Turning tools with a 25 mm square shank sit in slots 25 mm deep in the face of a lathe's turret disc, and a steel wedge beside each shank clamps it; this part fills the gap between wedge and shank. The wedge is 82 mm long and starts 4 mm inside the disc's edge, in a slot that runs 95 mm inward from that edge; its working face leans by 8°, so that the gap is 3 mm at the disc's face and widens toward the slot's floor, and the wedge ends 21 mm deep. Two M8 screws draw it in with up to 15 kN each, the cut pushes the tool with 5,000 N, coolant and hot chips surround it all, and 2,400 pieces are needed a year.

Pressed straight against a square shank, a wedge leaning by 8° would touch it along one edge only. The liner takes up that angle: one face is flat for the shank, the other tapers, and the thickness grows from 3 mm at the disc's face to 6.5 mm at the bottom.

It is 25 mm deep, so it stands on the slot's floor and stays put while the wedge slides down it. Its length is the wedge's 82 mm, which supports the whole working face.

With friction of 0.15, the two screws give a side force of about 30 / (tan 16.5° + 0.15) = 67 kN. That is 67,000 / (82 × 21) = 39 MPa on the taper, little for C45. Friction on the shank's two sides then holds about 2 × 0.15 × 67 = 20 kN against the cut's 5 kN.

The liner is squared from flat bar, milled to its taper and blackened.

The part in FreeCAD (millimetres):

```python
"""Clamp liner.

x runs from the disc's face to the slot's floor, y inward from 30 mm outside the disc's edge; z = 0 is the shank's side.
"""

import math

import FreeCAD as App
import Part
from FreeCAD import Vector

SHANK = 25
WEDGE_Y = (34, 116)
WEDGE_ANGLE = 8
LINER_T = 3


def wedge_flank(depth):
    return Vector(depth, WEDGE_Y[0], -LINER_T - depth * math.tan(math.radians(WEDGE_ANGLE)))


profile = Part.makePolygon([
    wedge_flank(0),
    wedge_flank(SHANK),
    Vector(SHANK, WEDGE_Y[0], 0),
    Vector(0, WEDGE_Y[0], 0),
    wedge_flank(0),
])

result = Part.Face(profile).extrude(Vector(0, WEDGE_Y[1] - WEDGE_Y[0], 0))
Part.show(result)
```
